What grips the glass on a window robot is a pair of endless belts. Design the belt.

- Two wheels 50 mm apart, with 22 gaps each at a pitch of 5 mm. Their rims have a radius of 16.4 mm. The gaps are 3 mm wide at the rim, narrow to 1.9 mm, and are 1.4 mm deep.
- Flanges leave 15.6 mm between them. Nothing backs the belt between the two wheels.
- The axles stand 20 mm above the glass.
- An endless band of polyester cord, 210 × 14 × 0.5 mm, takes the tension. It runs on the wheels' pitch line at a radius of 17.5 mm.
- A cover leaves a radius of 21.5 mm free round each wheel.
- Suction presses each belt on the glass with about 60 N. It pulls 14 N when climbing and up to 46 N when the motor stalls.
- Wet glass with soap and dust, sunlight, no marks on the pane.
- Two in each robot: 200,000 a year.

Grip on wet glass comes first, and sunlight second, which leads me to EPDM rubber. It is pressed and cured over the cord band on a toothed core, so the belt has no joint. The cord lies flush with one edge, where the mould can carry it.

The length follows from the wheels: 2 × 50 + 22 × 5 = 210 mm, or 42 teeth. They are 1.2 mm high, 2.5 mm wide at the root and 1.5 mm at the tip, so each has 0.5 mm of play in its gap and doesn't touch the gap's floor. If one tooth took the whole 46 N, its root of 2.5 × 15 mm would see 1.2 MPa in shear.

The width is 15 mm, 0.3 mm clear of each flange. The outside runs at a radius of 20 mm and lies along the glass for 50 mm. With no backing between the wheels, the 60 N come down under the two axles, 30 N each. If the rubber gives by about 0.2 mm there, each patch is 2 × √(2 × 20 × 0.2) = 5.7 mm long and bears 30 / (5.7 × 15) = 0.35 MPa, which is still light for EPDM. Cross grooves 0.9 mm wide and 0.5 mm deep, one between each pair of teeth, give the water somewhere to go.

The part in CadQuery (millimetres):

```python
"""Track belt. The origin lies midway between the axles: x runs from wheel to wheel, y away from the glass, which is at y = -20, and z across the belt toward the robot's middle."""

from math import pi
import cadquery as cq

AXLE_Z = 20
AXLE_X = 25
BELT_W = 15
BELT_PITCH, WHEEL_TEETH, BELT_TOOTH, TREAD_GROOVE = 5, 22, 1.2, (0.9, 0.5)
WHEEL_R = 16.4
CORD_BAND, PITCH_R = (14, 0.5), WHEEL_TEETH * BELT_PITCH / (2 * pi)  # the belt's cord lies on its pitch line


def turn(angle):
    return cq.Location((0, 0, 0), (0, 0, 1), angle)


SIDES = [turn(0), turn(180)]


def belt_tooth(root, tip, height):
    """A tooth that points to -y from the wheel's rim at the origin."""
    points = [(-root / 2, 0.3), (-root / 2, 0), (-tip / 2, -height), (tip / 2, -height), (root / 2, 0), (root / 2, 0.3)]
    return cq.Workplane("XY").workplane(offset=-BELT_W / 2).polyline(points).close().extrude(BELT_W).val()


def belt_places(r, shift=0):
    """A place on the belt at each pitch, r from the wheels' centres, with its y outward."""
    straight, bend = round(2 * AXLE_X / BELT_PITCH), WHEEL_TEETH // 2
    half = [cq.Location((AXLE_X - (k + shift) * BELT_PITCH, r, 0)) for k in range(straight)]
    half += [
        cq.Location((-AXLE_X, 0, 0)) * turn(180 * (k + shift) / bend) * cq.Location((0, r, 0))
        for k in range(bend)
    ]
    return [side * place for side in SIDES for place in half]


def at_places(shape, places):
    return cq.Workplane(obj=cq.Compound.makeCompound([shape.moved(place) for place in places]))


def make_belt_cord():  # the turns of cord are drawn as one band
    width, thickness = CORD_BAND
    outer, inner = 2 * PITCH_R + thickness, 2 * PITCH_R - thickness
    return (
        cq.Workplane("XY")
        .workplane(offset=BELT_W / 2)  # flush with the belt's inner edge, where the mould carries it
        .slot2D(2 * AXLE_X + outer, outer)
        .slot2D(2 * AXLE_X + inner, inner)
        .extrude(-width)
    )


def make_track_belt():
    width, depth = TREAD_GROOVE
    return (
        cq.Workplane("XY")
        .workplane(offset=-BELT_W / 2)
        .slot2D(2 * AXLE_X + 2 * AXLE_Z, 2 * AXLE_Z)
        .slot2D(2 * AXLE_X + 2 * WHEEL_R, 2 * WHEEL_R)
        .extrude(BELT_W)
        .union(at_places(belt_tooth(2.5, 1.5, BELT_TOOTH), belt_places(WHEEL_R)))
        .cut(at_places(belt_tooth(width, 0.3, depth), belt_places(AXLE_Z, 0.5)))
        .cut(make_belt_cord())
    )


result = make_track_belt()
```
